A toothed belt, 6 mm wide and 1.3 mm thick, pulls the wafer arm of a vacuum load lock. This small part grips the belt against the arm's carriage, at one point along its length. Datum is the carriage's upright jaw face, 12 mm long, at the level of the belt's lower edge. The belt's back lies on that face. Two M3 threads enter the face 11 mm above the datum, 6 mm apart along the belt. The drive peaks at 55 N in either direction. The belt's other run is 15.4 mm away, and at the end of travel a pulley with 19.4 mm flanges stops 16.5 mm from the grip's middle, axis to centre. Parts must suit vacuum; 30 a year.

I mill this from 6061 flat bar, which is clean in vacuum without any coating. It is an L-shaped jaw: the upper part bears on the carriage, and a step below it holds the belt.

The step's depth does the work. It is 1.1 mm for a 1.3 mm belt, so the screws close metal on metal and the belt is always squeezed by 0.2 mm, however hard they are turned. The step is 6.5 mm high, which lets the 6 mm belt lie flat.

Both screws sit above the belt, so no hole weakens it. The jaw is 12 mm long, as the carriage's face is, and clears the pulley's flange at the end of travel. At 4.3 mm thick it leaves room for the screw heads before the belt's other run. There are no teeth in the step; whether friction alone holds 55 N is to be tested by pulling.

CAD program (CadQuery, mm):

```python
"""Belt clamp. x = 0 is the carriage's jaw face; the belt runs along y, its lower edge at z = -5."""

import cadquery as cq

SIDES = (-1, 1)
CLEAR = {3: 3.4, 4: 4.5, 5: 5.5, 6: 6.6, 8: 9, 10: 11, 16: 16.5, 20: 20.5, 22: 22.5}
LOCK_FLOOR = 53
GUIDE_H = 16
CARRIAGE_Z = LOCK_FLOOR + GUIDE_H
BELT_Z = 64
BELT_W = 6
BELT_T = 1.3
BELT_GRIP = BELT_T - 0.2

low = BELT_Z - CARRIAGE_Z

result = (
    cq.Workplane("XZ")
    .polyline([
        (BELT_GRIP, low),
        (BELT_T + 3, low),
        (BELT_T + 3, 11),
        (0, 11),
        (0, low + BELT_W + 0.5),
        (BELT_GRIP, low + BELT_W + 0.5),
    ])
    .close()
    .extrude(6, both=True)
    .faces(">X")
    .workplane(origin=(0, 0, 0))
    .pushPoints([(3 * s, 6) for s in SIDES])
    .hole(CLEAR[3])
)
```
